A 600 A feeder arrives as two 500 kcmil copper cables per conductor, each 20.6 mm across its strands. We need the terminal that clamps such a pair and bolts to a flat copper bar. Each panelboard has three on its phases and one on its neutral, so 16,000 a year.

The bar offers two M12 bolts, 44.45 mm apart in line with the cables. Conical washers of 29 mm diameter and the nuts go on from the front, as does the cable clamping.

The phase terminals stand side by side at 78 mm pitch and need 25.4 mm between them through air. Midway an insulating wall, 2.4 mm thick at its top, rises 60 mm above the bar. Earthed sheet lies 78 mm above the phase bars, 65 mm above the neutral's; keep 12.7 mm away, screws included.

A riser pulls each terminal with 750 N, and dressing a cable lifts its mouth with 300 N. Indoors, 40 °C, no fan.

Two bores of 22.5 mm take the 20.6 mm cables. With 4.5 mm between them and 3.25 mm outside, the lug is 56 mm wide. That leaves 22 mm to the next phase, less than the 25.4 mm asked, so the wall has to lengthen the path. At 48 mm high the lug ends 12 mm below the wall's top, and the way over is 2 x √(9.8² + 12²) + 2.4 = 33 mm.

M20 set screws clamp the cables from the front, on 14 mm of thread. On a full-size cable they stand about 4 mm proud, 13 mm from the sheet over the neutral.

The 10 mm tang carries 600 / 417 = 1.4 A/mm² beside a bolt hole. A 300 N lift, 51 mm from the first bolt, gives 300 x 51 / 695 mm³ = 22 MPa there. The body starts 16 mm from that bolt, which clears the washer.

There is room for this section in aluminium, which costs less than copper. Lugs are sawn from an extruded profile, drilled, tapped and tinned against oxide.

The model, in CadQuery:

```python
"""Main lug. Its origin is under the tang's first hole; the cables enter from -y."""

import cadquery as cq

NEMA_PITCH, NEMA_HOLE, NEMA_END = 44.45, 14.3, 16  # NEMA two-hole pad
LUG_W, LUG_TANG, LUG_BODY, LUG_H, LUG_R, LUG_LEAD_IN = 56, 10, 35, 48, 1, 1
LUG_BORE, LUG_BORE_PITCH, LUG_BORE_Z, LUG_SCREW_D = 22.5, 27, 22.5, 20  # two 500 kcmil cables


def lug_section(mouth, heel, toe, tang, height):
    """The extruded profile of a lug, in y and z: a body from mouth to heel, and a tang from there to the toe."""
    return [(mouth, 0), (toe, 0), (toe, tang), (heel, tang), (heel, height), (mouth, height)]


LUG_PROFILE = (-NEMA_END - LUG_BODY, -NEMA_END, NEMA_PITCH + NEMA_END, LUG_TANG, LUG_H)

lug = (
    cq.Workplane("YZ")
    .polyline(lug_section(*LUG_PROFILE))
    .close()
    .extrude(LUG_W / 2, both=True)
    .edges("|X")
    .fillet(LUG_R)
)

# cable bores
lug = (
    lug.copyWorkplane(cq.Workplane("XZ", origin=(0, 0, LUG_BORE_Z)))
    .rarray(LUG_BORE_PITCH, 1, 2, 1)
    .circle(LUG_BORE / 2)
    .cutBlind(NEMA_END + LUG_BODY)
)
lug = lug.faces("<Y").edges("%CIRCLE").chamfer(LUG_LEAD_IN)

# clamping screws
lug = (
    lug.copyWorkplane(cq.Workplane("XY", origin=(0, -NEMA_END - LUG_BODY / 2, LUG_BORE_Z)))
    .rarray(LUG_BORE_PITCH, 1, 2, 1)
    .circle(LUG_SCREW_D / 2)
    .cutBlind(LUG_H - LUG_BORE_Z)
)

# NEMA two-hole lug
lug = (
    lug.copyWorkplane(cq.Workplane("XY"))
    .pushPoints([(0, 0), (0, NEMA_PITCH)])
    .circle(NEMA_HOLE / 2)
    .cutBlind(LUG_TANG)
)

result = lug
```
